A cleaning lance has to come off a robot's tool flange and go back to exactly the same place. This part stays with the lance. The flange is 190 mm across, with a central recess of 100 mm H7, 8 mm deep. On a 160 mm circle it has eleven M12 threads at 30° steps, 16 mm deep, and in the twelfth place a 12 mm H7 hole, 12 mm deep, for clocking. On the other side a pair of clamp jaws, 56 x 50 mm, is held by four M6 screws on a 36 mm square, which reach 9 mm into this part. The lance lies across the flange, on the line through the clocking hole. Its hose can pull with 130 N, 300 mm from the flange's axis. 400 a year; dry, sometimes very cold.

The load is small, 130 N x 0.3 m = 39 N m, so repeatable seating matters more than strength. I turn the plate from 6061-T6 bar: light on the wrist, no rust, and the spigot runs true with the disc.

The spigot is 99.96 mm and 5 mm long, so it centres in the recess without touching its floor. Clocking is left to a bought diamond pin with a 12 mm head. Its 8 mm shank is pressed into a reamed hole in the plate. A round pin would fight the spigot over the centre distance.

The disc is 184 mm across, just inside the flange, and 14 mm thick. That holds the M6 threads, 11 mm deep, so the screws grip for their full 9 mm, one and a half diameters.

Six of the eleven M12 places are enough. Their 20 mm counterbores are 4 mm deep and leave 10 mm under the heads, so an M12 x 25 reaches 15 mm into the flange.

CAD program (build123d, mm):

```python
"""Tool plate."""

import functools
import math
from collections import namedtuple
from build123d import *

Cut = namedtuple("Cut", "kind plane points d depth thread pitch", defaults=(0, 0))
Key = namedtuple("Key", "width height length sunk")
Ring = namedtuple("Ring", "bore outside width")
X, Y, Z = Vector(1, 0, 0), Vector(0, 1, 0), Vector(0, 0, 1)
PITCH = {3: 0.5, 4: 0.7, 5: 0.8, 6: 1, 8: 1.25, 10: 1.5, 12: 1.75, 16: 2, 20: 2.5, 24: 3}
CLEAR = {3: 3.4, 4: 4.5, 5: 5.5, 6: 6.6, 8: 9, 10: 11, 12: 13.5, 16: 17.5, 20: 21, 24: 28}
DRILL_POINT, JIG_POINT = 140, 118


def facing(origin, out, x_dir=None):
    """The plane of a face; out points away from the metal."""
    return Plane(origin, x_dir or (Y if abs(Vector(out).X) > 0.9 else X), out)


def polar(radius, angle):
    return radius * math.cos(math.radians(angle)), radius * math.sin(math.radians(angle))


def circle_of(diameter, count, start=0):
    return [polar(diameter / 2, start + k * 360 / count) for k in range(count)]


def grid(wide, high, x=0, y=0):
    return [(x + i * wide / 2, y + j * high / 2) for i, j in ((-1, -1), (1, -1), (1, 1), (-1, 1))]


def oblong(x0, x1, y0, y1, radius=0):
    return [(x0, y0, radius), (x1, y0, radius), (x1, y1, radius), (x0, y1, radius)]


def drilled(plane, points, d, depth):
    return Cut("drill", plane, points, d, depth)


def reamed(plane, points, d, depth):
    return Cut("ream", plane, points, d, depth)


def sunk(plane, points, d, depth):
    """Flat-bottomed: a counterbore or a spot face."""
    return Cut("sink", plane, points, d, depth)


def tapped(plane, points, d, thread, pitch=0, depth=0):
    pitch = pitch or PITCH[d]
    return Cut("tap", plane, points, d, depth or thread + 2 * pitch, thread, pitch)


def radial(radius, angle, height):
    """The plane that touches a cylinder about Z."""
    return facing((*polar(radius, angle), height), X.rotate(Axis.Z, angle), Z)


def tip(gear):
    return gear.module * (gear.teeth / 2 + 1 + gear.shift)


LEAD = 0.8  # lead-in chamfer
PLAY = 0.04
TIGHT = 0.03
KEYS = {14: Key(5, 5, 20, 3), 18: Key(6, 6, 18, 3.5), 22: Key(6, 6, 14, 3.5), 28: Key(8, 7, 18, 4), 90: Key(25, 9, 45, 6.2)}  # DIN 6885, by shaft; the key for 90 is the low form
FLANGE = Ring(100, 190, 16)
TOOL_CIRCLE = 160
TOOL_PLATE, TOOL_SCREWS, TOOL_PIN = Ring(0, 184, 14), circle_of(TOOL_CIRCLE, 6, 30), circle_of(TOOL_CIRCLE, 1)
DIAMOND_SHANK = (8, 12)  # the head's shoulder lies on the tool plate, so the pin is shut in the flange's blind hole
JAW_SCREWS = grid(36, 36)
TOOL_PLATE_CUTS = {
    "screws": drilled(Plane.XY.offset(TOOL_PLATE.width), TOOL_SCREWS, CLEAR[12], TOOL_PLATE.width + 1),
    "heads": sunk(Plane.XY.offset(TOOL_PLATE.width), TOOL_SCREWS, 20, 4),
    "pin": reamed(Plane.XY.offset(TOOL_PLATE.width), TOOL_PIN, DIAMOND_SHANK[0] - TIGHT, TOOL_PLATE.width + 1),
    "jaws": tapped(Plane.XY.offset(TOOL_PLATE.width), JAW_SCREWS, 6, 11),
}
Turned = namedtuple("Turned", "outside inside", defaults=((),))  # a gap between two steps is a cone
TOOL_DISC = Turned([(FLANGE.bore - PLAY, -5, 0), (TOOL_PLATE.outside, 0, TOOL_PLATE.width)])


def outline(points, plane=Plane.XY):
    """A polygon; a third number rounds that corner."""
    with BuildSketch(plane) as sketch:
        Polygon(*[p[:2] for p in points], align=None)
        for x, y, *radius in points:
            if any(radius):
                fillet(sketch.vertices().sort_by_distance((x, y))[0], radius[0])
    return sketch.sketch


def slot(long, wide, plane=Plane.XY):
    with BuildSketch(plane) as sketch:
        SlotOverall(long, wide)
    return sketch.sketch


def spun(profile, plane=Plane.XY):
    """A body of revolution from (radius, height) about the plane's normal."""
    with BuildPart() as body:
        revolve(outline(profile, Plane(plane.origin, plane.x_dir, -plane.y_dir)), Axis(plane.origin, plane.z_dir))
    return body.part


def each_cut(cuts):
    return [cut for entry in cuts.values() for cut in (entry if isinstance(entry, list) else [entry])]


def pilot_drill(cut):
    """Diameter and depth of the drill that opens a hole."""
    return {"tap": (round(cut.d - cut.pitch + 0.01, 1), cut.depth), "ream": (round(cut.d - 0.2, 1), cut.depth + 1), "gauge": (cut.d - 0.2, cut.depth)}.get(cut.kind, (cut.d, cut.depth))


def machine(cuts):
    """Cuts bores and holes out of the piece that is being built."""
    tools = []
    for cut in each_cut(cuts):
        r, (drill, deep) = cut.d / 2, pilot_drill(cut)
        point = [(drill / 2, -deep), (0, -deep - drill / 2 / math.tan(math.radians(DRILL_POINT / 2)))]
        wall = {
            "drill": [(r, 0), *point],
            "tap": [(r, 0), (r, -cut.thread), (drill / 2, -cut.thread), *point],
            "ream": [(r, 0), (r, -cut.depth), (drill / 2, -cut.depth), *point],
            **dict.fromkeys(("jig", "gauge"), [(r, 0), (r, -deep), (0, -deep - r / math.tan(math.radians(JIG_POINT / 2)))]),
            "seat": [(r + LEAD, 0), (r, -LEAD), (r, -cut.depth), (0, -cut.depth)],
        }.get(cut.kind, [(r, 0), (r, -cut.depth), (0, -cut.depth)])
        tool = spun([(0, 0.5), (wall[0][0], 0.5), *wall])
        tools += [cut.plane.location * Pos(x, y) * tool for x, y in cut.points]
    add(tools, mode=Mode.SUBTRACT)


def contour(steps, hollow=False, ends=(True, True)):
    """(radius, height) along the steps of a shaft or a bore, with a lead-in on each corner that stands out."""
    side, points = -1 if hollow else 1, []
    for k, (d, z0, z1) in enumerate(steps):
        for z, way, beside, free in ((z0, 1, steps[max(k - 1, 0):k], ends[0]), (z1, -1, steps[k + 1:k + 2], ends[1])):
            rise = side * (d - beside[0][0]) / 2 * (z in beside[0][1:]) if beside else free
            corner = [(d / 2 - side * 0.5, z), (d / 2, z + way * 0.5)] if rise >= 1 and z1 - z0 > 1.5 else [(d / 2, z + way * (0 < rise < 0.2))]
            points += corner[::way]
    return list(dict.fromkeys(points))


def section(piece):
    """Half the section of a turned piece, in the XZ plane."""
    low, high = piece.outside[0][1], piece.outside[-1][2]
    inside = [(0, low), (0, high)]
    if piece.inside:
        floor = piece.inside[0][1]
        inside = [(0, low), (0, floor)] * (floor > low) + contour(piece.inside, True, (floor == low, True))
    return outline(contour(piece.outside) + inside[::-1], Plane.XZ)


def half_tooth(module, teeth, shift, radius, backlash):
    """Half the angle that a 20 degree involute tooth takes up at a radius."""
    angle, pitch = math.radians(20), module * teeth / 2
    there = math.acos(min(pitch * math.cos(angle) / radius, 1))
    thick = module * (math.pi / 2 + 2 * shift * math.tan(angle)) - backlash
    return math.degrees(thick / 2 / pitch + math.tan(angle) - angle - math.tan(there) + there)


def toothed(gear, plane):
    """The outline of a spur gear, with a tooth on +X."""
    outer = tip(gear)
    root = outer - 2.25 * gear.module
    start = max(root, gear.module * gear.teeth / 2 * math.cos(math.radians(20)))
    flank = [(r, half_tooth(*gear[:3], r, gear.thinned)) for r in (start + (outer - start) * (k / 4) ** 1.5 for k in range(5))]
    step, foot, land = 360 / gear.teeth, flank[0][1], flank[-1][1]
    with BuildLine() as tooth:
        for side in (-1, 1):
            Spline(*[polar(r, side * a) for r, a in flank])
            if start > root:
                Line(polar(root, side * foot), polar(start, side * foot))
        ThreePointArc(polar(outer, -land), polar(outer, 0), polar(outer, land))
        ThreePointArc(polar(root, foot), polar(root, step / 2), polar(root, step - foot))
    return plane * Wire([edge.rotate(Axis.Z, k * step) for k in range(gear.teeth) for edge in tooth.edges()])


def key_seat(shaft, height):
    """The floor of the key's seat in a shaft."""
    return radial(shaft / 2 - KEYS[shaft].sunk, 0, height)


def keyway_top(shaft):
    return shaft / 2 - KEYS[shaft].sunk + KEYS[shaft].height + 0.3


def keyway(shaft, z0, z1):
    half = KEYS[shaft].width / 2
    extrude(outline(oblong(0, keyway_top(shaft), -half, half), Plane.XY.offset(z0)), z1 - z0, mode=Mode.SUBTRACT)


@functools.cache
def make_key(shaft):
    size = KEYS[shaft]
    with BuildPart() as key:
        extrude(slot(size.length, size.width), size.height)
    return key.part


piece = TOOL_DISC
cuts = TOOL_PLATE_CUTS
gear = None
keys = ()
broached = False
grooves = ()

with BuildPart() as part:
    if gear:
        extrude(Face(toothed(gear, Plane.XY.offset(gear.z0))), gear.z1 - gear.z0, dir=Z)
        rim = 2 * tip(gear) - 5 * gear.module
        revolve(section(Turned([(rim if z0 == gear.z0 else d, z0, z1) for d, z0, z1 in piece.outside])), Axis.Z)
        if piece.inside:
            bore = contour(piece.inside, True, (piece.inside[0][1] == piece.outside[0][1], True))
            add(spun([(0, bore[0][1]), *bore, (0, bore[-1][1])]), mode=Mode.SUBTRACT)
    else:
        revolve(section(piece), Axis.Z)
    for root, z0, z1 in grooves:
        add(spun(oblong(root / 2, root, z0, z1)), mode=Mode.SUBTRACT)
    for shaft, height in keys:
        add(key_seat(shaft, height).location * make_key(shaft), mode=Mode.SUBTRACT)
    if broached:
        keyway(*piece.inside[0])
    if cuts:
        machine(cuts)

result = part.part
```
